Beside two stacked paper drawers of an office printer a narrow gap must be filled by a fixed piece that looks like the drawer fronts. It sits on the flat face of a plastic column with a 2.5 mm wall, and its own face is flush with the drawer fronts, 27 mm in front of the column. From the drawers' right edge and the top edge of the front below, the gap runs to 25 mm across, where the fronts above and below end, and to 227.5 mm up, where a door begins. The door and drawers move past it and must not rub. The column has 4.5 mm holes at 13 mm across, 36.5 and 191.5 mm up, open from behind. It carries no load but a passing hand. Yearly need: 12,000.

The drawer fronts beside it set the look, so this is a grey PC-ABS V0 moulding with a 2.5 mm wall. A solid bar 27 mm thick would sink and cool slowly; an open-backed box does not.

It is 24 mm wide and 225 mm high, which leaves 1 mm to the drawers and the door and 1.5 mm to the front below. The sides have 1 degree of draft toward the face, and the face's edges are rounded to 1 mm.

Two 7 mm bosses stand inside on the column's hole positions. They end 0.5 mm beyond the rim, so the strip seats on the bosses and not on a long edge that may be slightly warped. Tapping screws of 3.5 mm come through the column from behind into 2.8 mm holes, and no screw shows on the front.

On a plain face the bosses might still show there as two sink marks: at the root their walls are 2.6 mm thick, as much as the 2.5 mm face, where about 60% of it, 1.5 mm, is the usual limit. So the face is thinned to 1.7 mm at each boss, by a ring groove 0.8 mm deep and 1.5 mm wide round its foot and a pilot hole 0.8 mm deeper. The largest ball that fits into the plastic where boss and face meet is then 2.7 mm across instead of 3.2 mm, no more than with a 1.5 mm wall on a plain face.

CAD program (OpenSCAD, mm):

```openscad
/*
Front strip.

x runs across and y up. The brief's corner, at the drawers' right edge and the top edge
of the front below, lies at (537, 423.5); the column's face is z = 0.
*/

$fn = 96;

WALL = 2.5;
DRAFT = 1;
DEEP_DRAFT = 0.6;
BOSS = 7;
PILOT = 2.8;
GROOVE_D = 11;  // at the rim; it narrows to 10.5 at the face
GROOVE_DEPTH = 0.8;
SEAM = 1;
DECK_TOP = 424;
CASSETTE_PITCH = 113;
DOOR_BOTTOM = DECK_TOP + 2 * CASSETTE_PITCH + SEAM;
FACE = 27;
FRONTS_BACK = 0.5;
FRONTS_Y = 562;
STRIP_Y = 538;
STRIP_SCREWS = [[550, 460], [550, 615]];

WIDTH = FRONTS_Y - STRIP_Y;
LENGTH = DOOR_BOTTOM - DECK_TOP - 2 * SEAM;
CENTRE = [(STRIP_Y + FRONTS_Y) / 2, (DECK_TOP + DOOR_BOTTOM) / 2, FRONTS_BACK];

EDGE_R = 1;
eps = 0.01;

// Size at height h of a side that measures size at its foot
function drafted(size, h) = size - 2 * h * tan(DRAFT);

// d across at z = 0, widening upward.
module cones(points, d, h, draft = DEEP_DRAFT, bottom = 0) {
    for (p = points)
        translate([p.x, p.y, bottom])
            cylinder(
                h = h - bottom,
                r1 = d / 2 + bottom * tan(draft),
                r2 = d / 2 + h * tan(draft)
            );
}

// Drafted cross-section with its two front corners rounded
module section(size, h) {
    steps = $fn / 4;
    arc_x = drafted(size, h - EDGE_R) / 2 - EDGE_R / cos(DRAFT);
    arc = [
        for (i = [0 : steps])
            let (a = DRAFT + (90 - DRAFT) * i / steps)
                [arc_x + EDGE_R * cos(a), h - EDGE_R + EDGE_R * sin(a)]
    ];
    hull()
        for (side = [0, 1])
            mirror([side, 0])
                polygon(concat([[0, 0], [size / 2, 0]], arc));
}

// Fascia, its front edge rounded
module fascia() {
    h = FACE - FRONTS_BACK;
    translate(CENTRE)
        intersection() {
            rotate([90, 0, 0])
                linear_extrude(LENGTH + 2, center = true)
                    section(WIDTH, h);
            rotate([90, 0, 90])
                linear_extrude(WIDTH + 2, center = true)
                    section(LENGTH, h);
        }
}

// The room inside the wall
module room() {
    h = FACE - FRONTS_BACK - WALL;
    inside = [WIDTH - 2 * WALL, LENGTH - 2 * WALL];
    foot = [for (size = inside) drafted(size, -eps)];
    top = [for (size = inside) drafted(size, h)];
    translate([CENTRE.x, CENTRE.y, FRONTS_BACK - eps])
        linear_extrude(h + eps, scale = [top.x / foot.x, top.y / foot.y])
            square(foot, center = true);
}

// Screw bosses with pilot holes, each in a groove that thins the face against sink marks
root = FACE - WALL + GROOVE_DEPTH;

difference() {
    union() {
        difference() {
            fascia();
            room();
            cones(STRIP_SCREWS, GROOVE_D, root, -DEEP_DRAFT);
        }
        cones(STRIP_SCREWS, BOSS, root + eps);
    }
    cones(STRIP_SCREWS, PILOT, root, -DEEP_DRAFT, bottom = -eps);
}
```
